Where the hose joins a pool cleaner it must turn freely, and this part is the fixed bearing.

The datum is the end face of the cleaner's threaded neck. The neck's bore is 39 mm. The turning tube is acetal. It has a 34.2 mm journal that reaches 6 mm into the neck and narrows to 34 mm at its end. Above the face a union nut leaves a cavity 44.8 mm across, with its shoulder 7.05 mm up. A 1.5 mm HDPE washer and the tube's flange, 44 mm across and 3 mm thick, also have to fit under that shoulder, with about half a millimetre of end play. Past the shoulder the tube is 40.7 mm across, in the nut's 41.3 mm bore.

A straight pull on the hose goes to the nut. This part takes sideways pulls, at worst 75 N when someone lifts the cleaner by its hose. It runs in pool water with fine grit and no grease. A small leak does no harm.

Acetal runs well in water without grease and hardly swells, but the tube is acetal too, and acetal wears fast against itself. The bush is therefore to be moulded in HDPE, like the washer, which runs well on acetal and doesn't swell. A plain moulded bush will do. No seal is needed, since a leak is harmless.

The bush reaches 8 mm into the neck. Its outside is 38.8 mm under the flange and slightly less at the tip, for an easy fit in the 39 mm bore. The bore is 34.4 mm at the tip and widens to 34.6 mm near the flange. That is about 0.45 mm over the tapered journal, which leaves room for fine grit and a wall of about 2.1 mm.

The journal bears over some 6.9 mm. A 75 N side pull then gives a mean of 75 / (34.2 × 6.9) = 0.3 MPa, which is light for HDPE. The tilt that comes with it is taken by the tube's flange, between washer and nut.

The bore is this close so that the bush takes the side pull, and not the nut. The tube meets the nut's 41.3 mm bore after 0.3 mm. With a bore 0.3 mm wider, the journal would need 0.37 mm to reach the bush, and the bush 0.1 mm more to reach the neck. As it is, the journal bears after 0.32 mm in all, which is still just too late for that nut. The nut's designer is therefore asked to open the nut to 41.8 mm in its bore and 45.2 mm in its cavity. The tube would then meet the nut's bore only after 0.55 mm and its flange the cavity after 0.6 mm. Until the nut is opened, it still takes the side pull first. The model below leaves out the nut.

A flange 44 mm across and 2 mm thick rests on the neck and carries the washer. With washer and tube flange on top, 0.55 mm of end play remains. The mould parts in the flange.

The part in OpenSCAD (millimetres):

```openscad
// Swivel insert. A flanged bush in the cleaner's neck, whose end face lies at Z = 11

$fn = 96;

thread_l = 11;
outlet_d = 39;
flange_d = 44;
insert_t = 2;
journal_d = 34.2;

top = thread_l + insert_t;
bore = journal_d / 2 + 0.1;  // with the drafts, 0.45 over the journal, which must bear before the tube meets the nut

rotate_extrude()
    polygon([
        [bore, 3],
        [outlet_d / 2 - 0.6, 3],
        [outlet_d / 2 - 0.2, 3.6],
        [outlet_d / 2 - 0.1, thread_l],
        [flange_d / 2, thread_l],
        [flange_d / 2, top],
        [bore + 0.6, top],
        [bore + 0.1, top - 0.5]
    ]);
```
